Design the plate that closes a lead duct between two battery bays and holds the four sockets at its front. Dimensions run from the case's middle plane, underside and front plane. Six M3 posts end at x = 4.5, at depths 68, 198 and 328, heights 22.5 and 60.5. The opposite wall of the duct, from x = -5.5 to -4.2, can take tongues at depth 40 through slots 3.4 high and 1.3 wide, at heights 12.8, 22.5, 41.5, 60.5 and 70.2.

The snap-in sockets are 8.5 wide. Two are 15.8 high, centred at 32 and 51; two are 6.5 high, centred at 17.65 and 65.35; all seat at depth 39.5. A cartridge slides past at x = 6, its side 67.2 high. With the case on edge it rests here with 108 N and may lift 2 mm at most. The duct runs back to depth 345, between heights 2.4 and 83.4. We build 4,000 a year.

The sockets need a frame across the duct, and the plate can grow it: five fingers, 3 high, bent from its front edge. They leave windows of 16.0 and 6.7, so each socket has 0.2 mm of play in height. The fingers are about 10 mm long, and plugging would bend them if they ended free, so their tips lie in the far wall's slots.

The sheet is 0.91 mm galvanised steel, punched, with all fingers bent in one stroke. Zinc needs no coat where a cartridge slides, and the thin sheet leaves 8.8 mm clear for leads.

The plate is 301 x 80. Six countersunk holes keep the screw heads out of the cartridge's way, which passes only 0.5 mm off, and the posts behind them carry the 108 N. Above the cartridge an embossed rib, 3.5 proud and 286 long, starts at height 68.2. Its flank slopes at 45 degrees, so the cartridge can lift about 1 mm where it rests on the plate, and 1.5 mm at x = 6, where it passes 0.5 mm off.

The model, in build123d:

```python
"""Duct cover. y = 0 lies 32 in front of the brief's front plane, so depth is y - 32; x and z are as in the brief."""

from build123d import *

WIDTH = 432
HEIGHT = 85.5
T, THIN = 1.21, 0.91  # 18 and 20 gauge, bent at a radius of one thickness
WALL_H = HEIGHT - THIN
DIVIDER_SCREWS = (100, 230, 360)
HEAD = 4.6  # small countersunk heads
BLOCK_L = 151
PAD_T = 3
TRAY_Y = 69.5
TRAY_L, EAR_GAP = 2 * BLOCK_L + PAD_T + 2 * THIN, 0.2
BULKHEAD_Y = TRAY_Y + TRAY_L + EAR_GAP + THIN
RIB_W = 4.2
KEEPER_Z = 73.8
KEEPER_H = 3.5
DUCT_POST, DUCT_POSTS = 10, [(y, z) for y in DIVIDER_SCREWS for z in (22.5, 60.5)]
DIVIDER_W = DUCT_POST + THIN
NOSE_Y = 71.5
NOSE_Z = 41.5
FINGER = 3
FINGER_Z = [NOSE_Z + d for d in (-28.7, -19, 0, 19, 28.7)]


def block(x, y, z, mode=Mode.ADD):
    """A box between the given faces."""
    with Locations((min(x), min(y), min(z))):
        Box(*(abs(b - a) for a, b in (x, y, z)), align=Align.MIN, mode=mode)


def strip(plane, points, start, end, t=T):
    """Sheet folded along its middle line, from start to end along the plane's normal."""
    with BuildPart() as p:
        with BuildSketch(plane.offset(start)):
            with BuildLine():
                FilletPolyline(*points, radius=1.5 * t)
            trace(line_width=t)
        extrude(amount=end - start, dir=plane.z_dir)
    add(p.part)


def countersinks(places, d=3.4):
    with Locations(*places):
        CounterSinkHole(d / 2, HEAD / 2, T, counter_sink_angle=90)


def ribs(places, size, h, t=T):
    """Ribs embossed in sheet, with a top of this size and flanks of 45 degrees."""
    for depth, mode in ((0, Mode.ADD), (t, Mode.SUBTRACT)):
        with BuildPart() as p:
            with BuildSketch(Plane.XY.offset(-depth)):
                RectangleRounded(size[0] + 2 * h, size[1] + 2 * h, 1 + h)
            extrude(amount=h, taper=45)
        with Locations(*places):
            add(p.part, mode=mode)


def on_walls(points, x=WIDTH / 2, facing=1):
    """Places (y, z) on both side walls, looking out (1) or in (-1)."""
    return [Pos(s * x, y, z) * Rot(0, 90 * s * facing, 0) for s in (-1, 1) for y, z in points]


DUCT_POST_AT, DUCT_SCREW_AT = ([Pos(s * DIVIDER_W / 2, y, z) * Rot(0, 90, 0) for y, z in DUCT_POSTS] for s in (-1, 1))
KEEPER_AT, KEEPER = on_walls([((NOSE_Y + BULKHEAD_Y) / 2, KEEPER_Z)], DIVIDER_W / 2), (RIB_W, 286)

edge, m = DIVIDER_W / 2, NOSE_Y + THIN / 2
with BuildPart() as p:
    block((edge - THIN, edge), (NOSE_Y + 2.5, BULKHEAD_Y - 2), (2 * T + 0.4, WALL_H - T - 0.4))
    for z in FINGER_Z:
        strip(Plane.XY, [(edge - THIN / 2, m + 4), (edge - THIN / 2, m), (0.2 - edge, m)], z - FINGER / 2, z + FINGER / 2, THIN)
    ribs(KEEPER_AT[1:], KEEPER, KEEPER_H, THIN)
    countersinks(DUCT_SCREW_AT)

result = p.part
```
